A satellite antenna, 48 x 48 x 14 with corners of radius 20 and 50 g, has to stand above the cables in an aircraft's equipment bay. Please design its support; one a year is enough.

Datum: midway between two M3 threads in the tray, which lie at y ±29; x aft, heights from the tray's top. An inertial unit 40 high ends at x -25. A tall instrument box starts at x 16 and hides the sky to anything close beside it, so set the antenna forward of the screws. Cables between the two arch up to about 90. The plastic cover's inside is at 160.

The antenna is stuck on by its whole underside. It sees 4 g and the shaking of a wing test, mostly below 10 Hz. It must not add metal near the antenna.

No metal, a load of 2 N at 4 g and one piece a year point to printed PA12.

The foot must fit into 41 mm between two boxes, so it is narrow and long: 16 x 70 and 4 thick, with a 3.4 hole at each end. The column, 9 x 14, rises 126, which puts the antenna above the cables and its top at 140, 20 under the cover.

At the top a round plate 50 across and 3 thick carries the antenna, whose rounded corners pass its edge by only 0.7. Its centre lies 16 ahead of the screws and so overhangs the inertial unit, and its rear edge stays 7 clear of the instrument box.

Strength hardly counts, since bending is near 1.7 MPa, the mast's own mass included. Stiffness does. The column alone gives about 2 N/mm fore and aft, but the foot is held only at its ends and twists under it. That leaves about 0.7 N/mm, not counting the tray's support under the foot, so with the antenna it should swing at about 17 Hz or more, still above most of the wing's motion.

The model, in OpenSCAD:

```openscad
// Antenna mast.
//
// The origin is the column's middle on the tray's top, 4 aft of the line between the screws.
// MAST_X and GPS_X are stations along the aircraft; only their differences shape the part.

$fn = 96;
eps = 0.01;

MAST_X = 674;
MAST_H = 126;
MAST_HOLES = [for (k = [-1, 1]) [MAST_X - 4, k * 29]];
GPS_X = MAST_X - 20;
GPS_D = 48;

module rounded_rectangle(x, y, r) {
    offset(r = r)
        square([x - 2 * r, y - 2 * r], center = true);
}

module mast() {
    difference() {
        translate([-3, 0, 0])
            linear_extrude(height = 4)
                rounded_rectangle(16, 70, 4);
        for (p = MAST_HOLES)
            translate([p[0] - MAST_X, p[1], -eps])
                cylinder(r = 1.7, h = 4 + 2 * eps);
    }
    linear_extrude(height = MAST_H)
        rounded_rectangle(9, 14, 2);
    translate([GPS_X - MAST_X, 0, MAST_H - 3])
        cylinder(r = GPS_D / 2 + 1, h = 3);
}

mast();
```
